This is the handle that the fingers pull on a one-hand grafting pruner. Origin at the pivot, x along the handle, y towards the hand, z = 0 on the lever's inner face.

- The lever's tang is 3.5 mm thick and leans 25 degrees towards the hand. It ends 34.5 mm from the pivot and narrows from 10.1 to 7.5 mm. Tapped M3 holes: (15.0, 9.2) and (26.8, 14.7).
- At the pivot a 9 mm collar passes through to the lever. Its 12 mm flange sits at z = 6.1, under a nut 10 mm across flats. Within 12 mm of the pivot, everything below z = 3.5 is taken.
- A spring, 8.5 mm inside and 10.5 mm outside, pushes with 11 to 31 N at (29.5, 4.6).
- To lock, a 12.8 mm wide bar lies from (44.0, -1.6) outwards. The handle must catch under it.

Grip: up to 300 N at x = 90. Wet use, -5 to 40 °C. 50,000 a year.

Injection-moulded PA6-GF30 is light, stands the weather and makes socket, spring seat and lock hook in one shot. The body is 15 mm thick, reaches 121 mm from the pivot and is hollow from its inner edge, with ribs between the cells, so one slide cores it.

The grip reaches the steel at the outer edge near the tang's tip, so the wall there is about 2.5 mm. The neck beside the spring seat is the weakest place: an estimated 111 MPa against 120 MPa, still to be tested.

The boss leaves 2.5 mm of nylon between lever and flange. The collar spans 2.6 mm, so the nut never clamps the nylon and swelling can't bind the pivot.

The spring sits in a round recess on a 5 mm peg, with the floor square to the spring when the handles are open.

The lock hook's toe reaches x = 46.2, which puts 2.2 mm of it under the bar. At 11 mm wide it has 0.9 mm to spare on both sides.

CAD program (CadQuery, mm):

```python
"""Moving handle."""

from math import atan2, cos, degrees, dist, radians, sin, tan
import cadquery as cq

MOVING_TILT = 24.5
FIXED_TILT = -10.5
STEEL = 3.5
DRAFT, FINE_DRAFT = 1, 0.6
LEAN = tan(radians(DRAFT))
TANG_TILT, TANG_ROOT, TANG_INNER, TANG_TAPER, SCREW_LINE = 25, 5, -2.8, 2.5, 2
HALF = 7.5
PAD_Y, RELIEF_R, RIM_R = 0.6, 12.2, 1.4
MOVING = dict(
    boss=11.7, boss_angle=88, front=(45, 29.8), heel=5, seat=(29.5, 4.6), peg_y=0.4,
    tang=34.5, tang_outer=7.3, screws=(17.5, 30.5),  # the grip bears on the tang's outer edge through a full wall
    # (x, inner edge, outer edge, half thickness, width of the crown)
    rows=[(-14, -16, 30, HALF, 2), (0, -16, 30, HALF, 2), (10, -14, 30, HALF, 2), (16.5, -5, 30, HALF, 2), (19.3, 0, 30, HALF, 2),
          (21, 2.5, 29.5, HALF, 2), (23, 3.1, 28.5, HALF, 2), (26, 3, 26.5, HALF, 2.5), (29, 2.9, 23.2, HALF, 3),
          (32, 2.7, 19.3, HALF, 4.5), (35.5, 2.6, 17, HALF, 6), (40, 2.4, 16.3, HALF, 7.5), (47, 2.2, 16.7, HALF, 8),
          (57, 2, 17.1, HALF, 8.5), (70, 1.7, 16.1, HALF, 8.5), (83, 1.4, 13.7, 7.2, 7), (95, 1.2, 11.1, 6.7, 5.5),
          (104, 1.5, 10, 6.1, 4.5), (111, 2.8, 10.1, 5.4, 4), (115.5, 4.3, 10.9, 4.6, 3.5), (118.3, 5.5, 11.2, 3.7, 3),
          (120.1, 6.7, 10.5, 2.4, 2), (121, 8, 9.3, 0.8, 0.7)],
    # The hollow beside the screws, under the lock and along the grip: both ends (x, floor, half width) of each cell
    head=[((7.5, 12, 3.5), (12.2, 13.9, 3.5)), ((18.2, 15.8, 3.5), (22.9, 17.6, 3.5)), ((30, 17, 3.5), (36.8, 13.3, 3))],
    lock=[((39.2, 13.5, 3.5), (42.6, 13.5, 3.5))],
    grip=[((47.2, 13.6, 3.8), (60, 14.4, 4.6)), ((62, 14.3, 4.7), (76, 12.7, 4.9)), ((78, 12.3, 4.8), (92, 9.2, 4.5)),
          ((94, 8.8, 4.4), (104, 7.6, 3.8)), ((106, 7.5, 3.6), (115, 8.4, 2.5))])
FIXED = dict(seat=(29.5, 6), screws=(19, 32.5))
NUT_RECESS_D, NUT_FLOOR, SCREW_RECESS_D, SCREW_FLOOR, M3_CLEAR = 16, 6, 7, 5, 3.4
CATCH = [(37.7, 5, 0), (37.7, -2.3, 1), (44.8, -3.3, 0.6), (46.1, -2.5, 0.2), (46.2, -2, 0.2), (43.6, -1.6, 0.2), (44.3, 5, 0)]
CATCH_DENT_AT, CATCH_DENT = (41.3, 0.5), (3.6, 3, 0.8)
CATCH_HALF = 5.5
SPRING_D = 10.5
PEG_D = 5
COLLAR_D = 9


def turn(angle, axis=(0, 0, 1)):
    return cq.Location((0, 0, 0), axis, angle)


def placed(place, points):
    return [(*(place * cq.Location((x, y, 0))).toTuple()[0][:2], *rest) for x, y, *rest in points]


FLIP, TANG = turn(180, (1, 0, 0)), turn(TANG_TILT)
MOVING_AT, FIXED_AT = turn(MOVING_TILT), turn(FIXED_TILT) * FLIP
SPRING_FOOT = placed(FIXED_AT, [FIXED["seat"]])[0]
SPRING_HEAD = placed(MOVING_AT, [MOVING["seat"]])[0]
SPRING_TILT = degrees(atan2(SPRING_HEAD[1] - SPRING_FOOT[1], SPRING_HEAD[0] - SPRING_FOOT[0]))
MOVING["seat_tilt"] = 90 + MOVING_TILT - SPRING_TILT


def outline(corners):
    """A flat shape through corners (x, y, radius)."""
    points = [cq.Vector(x, y, 0) for x, y, _ in corners]
    face = cq.Face.makeFromWires(cq.Wire.makePolygon(points, close=True))
    for point, (_, _, radius) in zip(points, corners):
        if radius:
            corner = min(face.Vertices(), key=lambda v: (v.Center() - point).Length)
            face = face.fillet2D(radius, [corner])
    return cq.Workplane("XY").add(face.outerWire()).toPending()


def cone(radius, end_radius, height, at, direction=(0, 0, 1)):
    return cq.Solid.makeCone(radius, end_radius, height, cq.Vector(*at), cq.Vector(*direction))


def tang(place, handle, start=TANG_ROOT, play=0):
    """The corners of a handle's tang, the inner edge first."""
    end, outer = handle["tang"], handle["tang_outer"]
    root, tip = (tan(radians(TANG_TAPER)) * (s - TANG_ROOT) - play for s in (start, end))
    return placed(place, [(start, TANG_INNER + root, 0), (end + play, TANG_INNER + tip, 3),
                          (end + play, outer - tip, 3), (start, outer - root, 0)])


def tang_screws(place, handle):
    return placed(place, [(s, SCREW_LINE) for s in handle["screws"]])


def even(rows, count=56):
    """Rows at even steps, on smooth curves through the given ones."""
    steps = [dist(a[:4], b[:4]) for a, b in zip(rows, rows[1:])]
    rates = [[(v - u) / h for u, v in zip(a, b)] for a, b, h in zip(rows, rows[1:], steps)]
    slopes = [rates[0], *([2 * p * q / (p + q) if p * q > 0 else 0 for p, q in zip(a, b)] for a, b in zip(rates, rates[1:])), rates[-1]]
    for i in range(count):
        s, k = i * sum(steps) / (count - 1), 0
        while k < len(steps) - 1 and s > steps[k]:
            s, k = s - steps[k], k + 1
        t, h = s / steps[k], steps[k]
        yield [a + t * t * (3 - 2 * t) * (b - a) + t * (1 - t) * h * ((1 - t) * p - t * q)
               for a, b, p, q in zip(rows[k], rows[k + 1], slopes[k], slopes[k + 1])]


def grip_section(x, inner, outer, half, crown):
    """Nearly square toward the other handle, flat at the sides, round toward the hand."""
    corner, lean, edges = min(2, 0.3 * (outer - inner)), 2 * LEAN * half, []
    for z in (half, -half):
        toward = [(inner, 0), (inner + lean, 0.9 * z), (inner + lean, z), (inner + corner, z)]
        hand = [(outer - crown, z), (outer - 0.45 * crown, z), (outer - lean, 0.55 * z), (outer, 0)]
        toward, hand = ([cq.Vector(x, y, h) for y, h in points] for points in (toward, hand))
        edges += [cq.Edge.makeBezier(toward), cq.Edge.makeLine(toward[-1], hand[0]), cq.Edge.makeBezier(hand)]
    return cq.Wire.assembleEdges(edges)


def cell_section(x, floor, half, tilt):
    """A U with draft, open toward the other handle; its plane leans by tilt times the draft."""
    side, mouth = floor - half * (1 - sin(radians(DRAFT))), -60
    points = [(mouth, half + LEAN * (side - mouth)), (side, half * cos(radians(DRAFT)))]
    a, b, bottom, c, e = [cq.Vector(x - tilt * LEAN * y, y, z)
                          for y, z in (*points, (floor, 0), *[(y, -z) for y, z in points[::-1]])]
    return cq.Wire.assembleEdges([cq.Edge.makeThreePointArc(b, bottom, c), cq.Edge.makeLine(c, e),
                                  cq.Edge.makeLine(e, a), cq.Edge.makeLine(a, b)])


def cell(ends):
    """One cell of a handle's hollow, between two ribs."""
    room = cq.Solid.makeLoft([cell_section(*end, tilt) for end, tilt in zip(ends, (-1, 1))], True)
    return cq.Workplane(obj=room).faces("<X or >X").edges("not <Y").fillet(0.6)


def socket(handle):
    """The slot for the tang, which grips it at the rear screw, and the cells beside the screws."""
    _, inner, outer, root = tang(TANG, handle, 7, 0.1)
    gaps = [(y, tan(radians(FINE_DRAFT)) * (tang_screws(TANG, FIXED)[1][1] + 1 - y)) for y in (-60, 40)]
    plan = outline([root, (root[0] - 1, -50, 0), (inner[0] + 1, -50, 0), inner, outer])
    slot = (
        cq.Workplane("YZ")
        .polyline([(y, -gap) for y, gap in gaps] + [(y, STEEL + gap) for y, gap in gaps[::-1]])
        .close()
        .extrude(60)
        .intersect(plan.extrude(HALF, both=True))
    )
    return [slot, *(cell(ends).translate((0, 0, -0.6)) for ends in handle["head"])]


def relief(handle):
    """Room under the boss for both steel hubs and the other handle's boss."""
    heel, depth = handle["heel"], STEEL + HALF + 1
    flare = depth * tan(radians(FINE_DRAFT))
    hubs = cone(RELIEF_R + flare, RELIEF_R, depth, (0, 0, -HALF - 1)).rotate(cq.Vector(0, 0, 0), cq.Vector(0, 0, 1), 180)
    return (
        cq.Workplane("XZ")
        .polyline([(heel - 70, STEEL), (heel, STEEL), (heel + flare, -HALF - 1), (heel - 70, -HALF - 1)])
        .close()
        .extrude(70, both=True)
        .union(hubs)
    )


def spring_seat(handle):
    """A round recess whose floor is square to the spring."""
    tilt = radians(handle["seat_tilt"])
    floor = cq.Plane(origin=(*handle["seat"], 0), xDir=(cos(tilt), -sin(tilt), 0), normal=(-sin(tilt), -cos(tilt), 0))
    rim = cq.Workplane(floor).ellipse(SPRING_D / 2 + 0.6, SPRING_D / 2 + 0.2).val()
    return cq.Solid.extrudeLinear(rim, [], cq.Vector(0, -60, 0))


def envelope(handle):
    """The boss and the neck with draft and rounded rims, and free room for the grip."""
    boss, angle, (front_x, front_y) = handle["boss"], radians(handle["boss_angle"]), handle["front"]
    height = HALF + 0.2
    # The neck's front edge runs on a little into the boss
    x, y = boss * cos(angle), boss * sin(angle)
    tail = (x + 0.1 * (x - front_x), y + 0.1 * (y - front_y))
    round_boss = cone(boss, boss - LEAN * height, height, (0, 0, 0)).rotate(cq.Vector(0, 0, 0), cq.Vector(0, 0, 1), 45)
    return (
        cq.Workplane("XY")
        .polyline([(0, PAD_Y), (front_x, PAD_Y), (front_x, front_y), tail])
        .close()
        .extrude(height, taper=DRAFT)
        .union(round_boss)
        .faces(">Z").edges().fillet(RIM_R)
        .mirror("XY", union=True)
        .union(cq.Workplane("XY").box(95, 45, 2 * HALF + 3, centered=(False, False, True)).translate((40, -12, 0)))
    )


def handle_body(handle, lock):
    """Grip, boss, half of the lock, screw holes, spring seat and peg, socket and hollow."""
    seat_x, seat_y = handle["seat"]
    grip = cq.Solid.makeLoft([grip_section(*row) for row in even(handle["rows"])])
    body = (
        cq.Workplane(obj=grip)
        .intersect(envelope(handle))
        .union(lock)
        .cut(relief(handle))
        .cut(spring_seat(handle))
    )
    for x, y in tang_screws(TANG, handle):
        body = body.cut(cone(M3_CLEAR / 2, M3_CLEAR / 2 - 0.08, SCREW_FLOOR + 1, (x, y, -SCREW_FLOOR)))
        body = body.cut(cq.Workplane("XY", origin=(x, y, -SCREW_FLOOR)).circle(SCREW_RECESS_D / 2).extrude(-HALF))
    body = body.union(cone(PEG_D / 2, PEG_D / 2 + 0.2, seat_y - handle["peg_y"] + 1.3,
                           (seat_x - 1, handle["peg_y"], -1), (0, 1, 0)))
    for hollow in socket(handle) + [cell(ends) for ends in handle["lock"] + handle["grip"]]:
        body = body.cut(hollow)
    return body


def make_moving_handle():
    catch = outline(CATCH).extrude(CATCH_HALF, taper=DRAFT).mirror("XY", union=True)
    for z in (CATCH_HALF, -CATCH_HALF):
        catch = catch.cut(cq.Workplane("XY", origin=(*CATCH_DENT_AT, z)).box(*CATCH_DENT))
    return (
        handle_body(MOVING, catch)
        .cut(cone(NUT_RECESS_D / 2 - 0.3, NUT_RECESS_D / 2 + 0.1, 2, (0, 0, NUT_FLOOR)))
        .cut(cone(COLLAR_D / 2, COLLAR_D / 2 + 0.1, HALF, (0, 0, 0)))
    )


result = make_moving_handle()
```
